- Keeps wood panels straight as they run along a roller conveyor. 60 a year.
- Datum: the roller tops, z = 0, and the conveyor's middle.
- A wear strip, 15 mm high and 3,280 mm long, is fixed to the side that faces the panels.
- Four adjusting slides lie on top at z = 24. Each holds the guide with one M8 screw, 25 mm behind the strip's back, at ±495 and ±1,485 mm along the conveyor.
- The underside must not touch the rollers.
- Panels push sideways with up to 200 N; the guide should give less than 1 mm.
- Ends must be closed so that nobody is cut.
- Room across: 60 mm.

Everything about this part is constant along its length, so it is a sawn piece of slotted aluminium profile. An 8 mm slot in the top takes nuts for the four slides wherever they stand, and nothing has to be drilled.

The profile is 20 mm high, which leaves 4 mm over the rollers. It is 40 mm wide because the side push bends it that way. Between slides 990 mm apart, with I of about 80,000 mm⁴, it gives 200 × 990³ / (48 × 70,000 × 80,000) = 0.7 mm.

The slot sits 5 mm off centre, away from the panels, to meet the screws 25 mm behind the strip. That frees metal on the panel side for a closed hollow, 9 × 13 mm, which saves weight and takes the peg of an end cap. Between its rounded corners the strip's side is flat over 15 mm, the strip's own height, a good face to glue to. At 3,280 mm the guide is as long as its strip.

The model, in CadQuery:

```python
"""Side guide. Here z runs along the conveyor, from its middle, and y points up from the profile's middle, 14 mm above the roller tops; the panels lie toward -x."""

import cadquery as cq

SLOT_NECK = 8.2  # T-slot 8 of the aluminium profiles
SLOT_LIP = 4
SLOT_W = 16.5
SLOT_DEPTH = 13
GUIDE_SECTION = (40, 20)  # profile: width, height
GUIDE_L = 3280
GUIDE_SLOT_X = 5  # the guide's slot, from its middle
GUIDE_VOID = (-12, 0, 9, 13)  # place, width, height


w, h = GUIDE_SECTION
u, v, a, b = GUIDE_VOID

neck = (
    cq.Workplane("XY")
    .center(GUIDE_SLOT_X, h / 2)
    .rect(SLOT_NECK, 2 * SLOT_LIP + 1)
    .extrude(GUIDE_L / 2, both=True)
)
slot = (
    cq.Workplane("XY")
    .center(GUIDE_SLOT_X, h / 2 - (SLOT_LIP + SLOT_DEPTH) / 2)
    .rect(SLOT_W, SLOT_DEPTH - SLOT_LIP)
    .extrude(GUIDE_L / 2, both=True)
)
void = (
    cq.Workplane("XY")
    .box(a, b, GUIDE_L)
    .edges("|Z")
    .fillet(min(a, b) / 6)
    .translate((u, v, 0))
)

result = (
    cq.Workplane("XY")
    .box(w, h, GUIDE_L)
    .edges("|Z")
    .fillet(2.5)
    .cut(neck)
    .cut(slot)
    .cut(void)
)
```
